A robot vacuum needs a glossy dark panel in its right flank, which also holds the power switch and charging socket. Datum: the body's vertical axis at floor level; x points out through the panel's middle, y runs anticlockwise seen from above, z is up.

- Opening: in a 2 mm wall with outside radius 154.9 at z 24, leaning in to 154.1 at z 71.5. It is open at z 24, where it is 60.9 wide, and 59.7 wide at its top, z 52.15, with 2.15 corner radii.
- Flush outside; fitted from inside.
- Rocker switch: snaps into a 13.6 × 8.5 cut-out; bezel 15 × 10.5 × 1.5.
- Barrel socket: M8 thread, 10 mm flange, nut 13 across flats.
- An infrared receiver behind the panel looks out radially, 9.5° toward +y, at z 40. Its lens is 3 mm across.
- Indoor use, fingers and plugs daily. 200,000 a year.

The receiver decides the material: dark polycarbonate looks black yet passes infrared, and it stands up to plugs and fingers. It is injection moulded, with the mould halves meeting on the curve of the flange.

The face follows the body's curve, 2 mm thick, with 0.15 mm of gap in the opening. A 1.4 mm flange behind the wall overlaps it by about 2.4 mm at both sides and the top. It gives the glue a face and stops the panel from being pulled out.

Switch and socket need a flat seat, which a curved wall can't give. So a recess 38 × 16 mm is sunk to x = 151.5, with a floor 1.6 mm thick. The switch sits at y = −9 and the socket at y = +10, which leaves about 5 mm between the switch body and the nut's corners. The recess's walls end at y = 20.6. The receiver looks through the plain wall beyond, at about y = 25.

CAD program (FreeCAD, mm):

```python
"""Right side window."""

import math

import FreeCAD as App
import Part
from FreeCAD import Vector

WALL = 2
THIN = 1.6
DRAFT = 1
RIM = 155
SEAM = 24  # where the top shell stands on the chassis
PANEL_HALF = 30
PANEL_TOP = 52
PANEL_FLAT = 151.5
PANEL_Z = 38
ROCKER_Y = -9
JACK_Y = 10


def outline(x, *points):
    """A closed wire of (y, z) points at x; a third number rounds that corner."""
    corners = [Vector(x, p[0], p[1]) for p in points]
    arcs, ends = [], []
    for i, corner in enumerate(corners):
        r = points[i][2] if len(points[i]) > 2 else 0
        if not r:
            arcs.append(None)
            ends.append((corner, corner))
            continue
        back = (corners[i - 1] - corner).normalize()
        ahead = (corners[(i + 1) % len(corners)] - corner).normalize()
        half = back.getAngle(ahead) / 2
        first = corner + back * (r / math.tan(half))
        last = corner + ahead * (r / math.tan(half))
        middle = corner + (back + ahead).normalize() * (r / math.sin(half) - r)
        arcs.append(Part.Arc(first, middle, last).toShape())
        ends.append((first, last))
    edges = []
    for i, arc in enumerate(arcs):
        if arc:
            edges.append(arc)
        edges.append(Part.LineSegment(ends[i][1], ends[(i + 1) % len(ends)][0]).toShape())
    return Part.Wire(edges)


def slab(x, y0, y1, z0, z1, r):
    return outline(x, (y0, z0, r), (y1, z0, r), (y1, z1, r), (y0, z1, r))


def drafted(y0, y1, z0, z1, r, start, end):
    """A rounded slab drawn from one x to another, narrowing by the draft on its way."""
    d = abs(end - start) * math.tan(math.radians(DRAFT))
    wide = slab(start, y0, y1, z0, z1, r)
    narrow = slab(end, y0 + d, y1 - d, z0 + d, z1 - d, r - d)
    return Part.makeLoft([wide, narrow], True, True)


def turned(r0, r1, top):
    """A cone about z standing on the seam, with its seam line on the far side from the panel."""
    cone = Part.makeCone(r0, r1, top - SEAM, Vector(0, 0, SEAM))
    return cone.rotated(Vector(0, 0, 0), Vector(0, 0, 1), 180)


def skin():
    """The outside of the body above the seam, as far up as the wall is straight."""
    return turned(RIM - 0.1, RIM - 0.9, 71.5)


def skin_room():
    return turned(RIM - 0.1 - WALL, RIM - 0.9 - WALL, 69.8)


def panel_outline(grown):
    """A side panel as seen from outside, drawn through the shell's wall."""
    half, top = PANEL_HALF + grown, PANEL_TOP + grown
    wire = outline(
        RIM - 12,
        (-half - 0.3, SEAM),
        (half + 0.3, SEAM),
        (half - 0.3, top, 2 + grown),
        (0.3 - half, top, 2 + grown),
    )
    return Part.Face(wire).extrude(Vector(14, 0, 0))


def panel_blank():
    """The glossy dark panel of a flank, built about +x, with its flange behind the shell's wall."""
    front = panel_outline(0).common(skin()).cut(skin_room())
    frame = panel_outline(2.5).cut(panel_outline(-1.4))
    flange = frame.common(skin_room()).cut(turned(RIM - 3.5, RIM - 4.2, 64))
    return front.fuse(flange).removeSplitter()


panel = panel_blank()
boss = drafted(-20.6, 20.6, PANEL_Z - 9.6, PANEL_Z + 9.6, 3.6, RIM, PANEL_FLAT - THIN)
panel = panel.fuse(boss.common(skin())).removeSplitter()
panel = panel.cut(drafted(-19, 19, PANEL_Z - 8, PANEL_Z + 8, 2, RIM, PANEL_FLAT))
panel = panel.cut(Part.makeBox(10, 13.6, 8.5, Vector(RIM - 10, ROCKER_Y - 6.8, PANEL_Z - 4.25)))  # cut-out of a 15 x 10.5 rocker switch
panel = panel.cut(Part.makeCylinder(8.2 / 2, 10, Vector(RIM - 10, JACK_Y, PANEL_Z), Vector(1, 0, 0)))  # M8 panel socket

result = panel.removeSplitter()
Part.show(result)
```
